- What it does: forms the shoulder on a mower's caster arm against which a ball bearing is clamped.
- The arm is a 10 mm round rod of S355, bent, and painted after assembly with this part. It has no shoulder of its own.
- Datum: the bearing's side face. The bearing is a 6000, 10 × 26 × 8 mm; its inner ring is about 15 mm across, and its seal and outer ring must turn freely.
- On half of the collars, a plastic shield with a bore of 13.92 mm is pushed on from the bearing's side, before the bearing. It covers 1 to 5 mm from the datum and must not move further along the arm.
- Load: about 120 N along the rod, three times that in shocks, plus the clamp of an M10 nut.
- 6,000 a year, four a machine.

The rod is too thin to turn a shoulder on, so a separate ring is welded to it. Using the rod's own steel, S355, makes that weld simple. The ring is turned from bar.

Its bore is 10.1 mm, which slides over the rod and leaves little for the weld to bridge. The body is 14 mm across, so it touches only the bearing's inner ring. A 0.4 mm chamfer breaks that edge and leads the shield on. The end face has about 57 mm², so a shock of 360 N presses on it with 6 MPa. The nut's clamp is far greater: tightened to 15 N m, an M10 nut draws with about 15 / (0.2 × 0.010) = 7,500 N. Together they press with about 140 MPa, and S355 yields at 355 MPa.

The collar is 6 mm long. The last millimetre, away from the bearing, is a flange of 16 mm. The shield is pressed on with 0.08 mm of interference and stops against the flange, 5 mm from the bearing. The end face, and the body where a shield goes, must be masked when the arm is painted: a coat of 0.06 mm would raise that interference to 0.2 mm, and under the bearing it would creep and slacken the nut. The flange's outer face is also where the weld goes, well away from the bearing's seat. The weld carries the nut's clamp too, so it must run all round the rod with legs of 2.5 mm. Its throat then has about 55 mm² and sees about 140 MPa, where a fillet on S355 may take about 240 MPa.

CAD program (CadQuery, mm):

```python
"""Arm collar, of the arm's steel, and welded to it."""

import cadquery as cq

ARM_D = 10
COLLAR_D = 14
COLLAR_H = 6
COLLAR_FLANGE = (16, 1)


def make_caster_collar():
    """Bears on an inner ring at z = 0; its flange keeps a shield on."""
    r, hole, flange, under = COLLAR_D / 2, (ARM_D + 0.1) / 2, COLLAR_FLANGE[0] / 2, COLLAR_H - COLLAR_FLANGE[1]
    return (
        cq.Workplane("XZ")
        .polyline([(hole, 0), (r - 0.4, 0), (r, 0.4), (r, under), (flange, under), (flange, COLLAR_H), (hole, COLLAR_H)])
        .close()
        .revolve(360, (0, 0), (0, 1))
    )


result = make_caster_collar()
```
